In a holding brake, springs squeeze a friction disc against a fixed plate. This is that plate.
- Disc: its friction face runs from Ø25 to Ø33.4 and presses with 78 N. The plate takes 0.46 N m from it.
- A splined hub, Ø18.2, turns through the plate's middle.
- Behind the plate stand three posts, Ø4.5, with their axes 19.5 mm from the shaft at 0, 120 and 240°. M2.5 socket screws go through plate and posts from the front.
- Room: Ø45.5 around it, and 5.8 mm from the disc's face forward to the stator, screw heads (2.5 mm) included.
- The release gap is only 0.15 mm, so the plate must be flat and may bend by no more than 0.02 mm.
- Dry, with some friction dust. 20,000 a year.

Flatness rules, because any waviness eats into 0.15 mm of gap. The plate is blanked from DC01, ground on both faces to 2.3 mm and nickel plated against rust.

With the 2.5 mm screw heads it takes 4.8 mm of the 5.8 mm available. Stiffness is ample: a third of the ring, taken as a simple beam 33 mm long and 12.5 mm wide under 26 N, bends by about 0.005 mm.

The outside is Ø44, and the Ø19 bore clears the hub by 0.4 mm a side. The screws pass through notches 2.7 mm wide that are open at the rim. Closed holes would leave a web of 22 − 19.5 − 1.35 = 1.15 mm, half the sheet's thickness and poor to blank. The notches still leave metal under the screw heads and on the posts, where the plate is clamped.

CAD program (build123d, mm):

```python
"""End plate."""

from build123d import *

BRAKE_D = 44
POST_R = 19.5
END_PLATE_T = 2.3
PLATE_BORE = 19
POST_BORE = 2.7
POST_ANGLES = [0, 120, 240]
CUT = Mode.SUBTRACT


def ring_sketch(outer, inner):
    with BuildSketch(mode=Mode.PRIVATE) as sketch:
        Circle(outer / 2)
        Circle(inner / 2, mode=CUT)
    return sketch.sketch


def brake_plate_outline(notch):
    """Its three notches take the screws of the posts, and with them the braking torque."""
    with BuildSketch(mode=Mode.PRIVATE) as sketch:
        add(ring_sketch(BRAKE_D, PLATE_BORE))
        with PolarLocations(POST_R + 2, len(POST_ANGLES)):
            SlotCenterToCenter(4, notch, mode=CUT)
    return sketch.sketch


with BuildPart() as part:
    extrude(brake_plate_outline(POST_BORE), END_PLATE_T)

result = part.part
```
